This piece joins a gear motor's shaft to a track wheel and runs in a plain bearing that takes the track's pull. Distances run inboard from the outer face of the wheel's web.

- Wheel: 22 mm bore; three 4.5 mm holes on a 32 mm circle, with M4 screws coming from inboard.
- Shaft: 6 mm, 5.5 mm over its flat. The flat runs from 24.5 to 38.5 mm and ends in a round shoulder.
- Bronze bush, 12 mm bore, from 7 to 19 mm; lip seal for 12 mm from 4 to 7 mm. The piece enters through the seal.
- The bearing housing begins at 3.5 mm; a felt washer lies at 41.5 mm.
- A 6 mm key hole in the housing at 33.5 mm gives access from the side.
- Room outboard: 9 mm.
- 2.5 N m peak, 250 N radial, 82 rpm, in wet grit.
- 300 a year.

The stem is bearing journal, seal track and coupling at once, in wet grit. Stainless 303 resists rust there and turns cleanly.

The stem is 11.96 mm in diameter, for a running fit in the bush. Its end tapers at 20° to 10.2 mm, so that it opens the seal's lip without cutting it. At 41.3 mm long it stops 0.2 mm short of the felt. The set screw's hole also passes under the lip on the way in, and a sharp edge there can nick the lip. That edge is therefore rounded by 0.3 mm after tapping, and polished.

A broached D-bore bears on the 14 mm flat, less the set screw's hole. At 2.5 N m, one half of the flat carries about 2,260 N on 17 mm², 130 MPa on average. Beyond it the bore opens to 7 mm, so the broach can run out. Left open through the flange, this bore would let water pass along the shaft's slip fit into the housing, behind the seal. A 7 mm plug of the same steel, 5 mm long, closes the outer end, flush with the flange. It is turned 0.05 mm under the bore and bonded in with epoxy before the hub goes on its shaft, so that no trapped air blows through the wet glue. The model draws it as one with the hub. The shaft's shoulder stops the hub endwise, and an M4 set screw opposite the key hole only keeps it on.

A 40 x 4.5 mm flange is tapped for the three wheel screws, and a 3 mm pilot centres the wheel. The pilot ends 0.5 mm short of the housing.

The model, in CadQuery:

```python
"""Drive hub. The wheel seats under its flange, on z = 0. Its stem runs in the bronze bush, and a D-bore takes the torque from the 6 mm flatted shaft."""

import math
import cadquery as cq

LEAD_IN = 0.5
WIDTH = 241
TRACK_W = 52
TRACK_X = (WIDTH - TRACK_W) / 2
SHEET_T = 2.5  # the hull's wall; the gearbox sits on its inner face
HULL_W = 127
WALL_X = HULL_W / 2
SHAFT_D, SHAFT_L, SHAFT_FLAT, FLAT_L = 6, 21, 5.5, 14
SLIP_FIT = 0.04  # comes off each shaft and pilot
GEARBOX_X = WALL_X - SHEET_T
HUB_BUSH_BORE = 12
WHEEL_W = 32
WHEEL_X = TRACK_X - WHEEL_W / 2  # the inner face
DRIVE_WEB, WHEEL_PCD, WHEEL_BOLTS = 28, 32, 3
HUB_D, HUB_FLANGE_T, HUB_L, PILOT_D, PILOT_L, HUB_RELIEF_D = 40, 4.5, 41.3, 22, 3, 7
HUB_NOSE_D, HUB_NOSE_L = 10.2, 2.4  # leads the stem through the seal's lip at 20 degrees
HUB_X = WHEEL_X + DRIVE_WEB
FLAT_X = GEARBOX_X + SHAFT_L - FLAT_L  # the shoulder of the shaft's flat stops the hub
SET_SCREW_X = 73
SET_SCREW_EDGE_R = 0.3  # the seal's lip passes over this edge; polished
HUB_PLUG_L = 5
SEAM_TURN = 180  # keeps the stem's seam clear of the set screw's hole, so that the hole's edge can be rounded


def bolt_circle(pcd, count, start):
    angles = [math.radians(start + 360 * k / count) for k in range(count)]
    return [(pcd / 2 * math.cos(a), pcd / 2 * math.sin(a)) for a in angles]


WHEEL_SCREWS = bolt_circle(WHEEL_PCD, WHEEL_BOLTS, 60)

flange_r = HUB_D / 2
pilot_r = (PILOT_D - SLIP_FIT) / 2
stem_r = (HUB_BUSH_BORE - SLIP_FIT) / 2

hub = (
    cq.Workplane("XZ")
    .polyline([
        (0, -HUB_L),
        (HUB_NOSE_D / 2, -HUB_L),
        (stem_r, HUB_NOSE_L - HUB_L),
        (stem_r, -PILOT_L),
        (pilot_r - LEAD_IN, -PILOT_L),
        (pilot_r, LEAD_IN - PILOT_L),
        (pilot_r, 0),
        (flange_r - LEAD_IN, 0),
        (flange_r, LEAD_IN),
        (flange_r, HUB_FLANGE_T - LEAD_IN),
        (flange_r - LEAD_IN, HUB_FLANGE_T),
        (0, HUB_FLANGE_T),
    ])
    .close()
    .revolve(360, (0, 0, 0), (0, 1, 0))
    .rotate((0, 0, 0), (0, 0, 1), SEAM_TURN)
)

# the shaft's bore, round up to the shoulder and flatted above it
flat = cq.Workplane("XY", origin=(SHAFT_FLAT - SHAFT_D / 2, 0, FLAT_X - HUB_X)).box(
    SHAFT_D, 2 * SHAFT_D, FLAT_L, centered=(False, True, False)
)
bore = (
    cq.Workplane("XY", origin=(0, 0, -HUB_L))
    .circle(SHAFT_D / 2)
    .extrude(FLAT_X + FLAT_L - HUB_X + HUB_L)
    .cut(flat)
)
hub = hub.cut(bore)
hub = hub.faces("<Z").edges(cq.selectors.RadiusNthSelector(0)).chamfer(LEAD_IN)

# the broach runs out here; a plug, bonded in after broaching, keeps water out; drawn as one with the hub
relief_z = FLAT_X + FLAT_L - HUB_X
relief = (
    cq.Workplane("XY", origin=(0, 0, relief_z))
    .circle(HUB_RELIEF_D / 2)
    .extrude(HUB_FLANGE_T - HUB_PLUG_L - relief_z)
)
hub = hub.cut(relief)

hub = hub.faces(">Z").workplane(origin=(0, 0, 0)).pushPoints(WHEEL_SCREWS).hole(4)

set_screw = cq.Workplane("YZ", origin=(0, 0, SET_SCREW_X - HUB_X)).circle(4 / 2).extrude(HUB_BUSH_BORE)
hub = hub.cut(set_screw)
hub = (
    hub.edges()
    .filter(lambda e: e.Center().x > HUB_NOSE_D / 2 and abs(e.Center().z - (SET_SCREW_X - HUB_X)) < 3)
    .fillet(SET_SCREW_EDGE_R)
)

result = hub
```
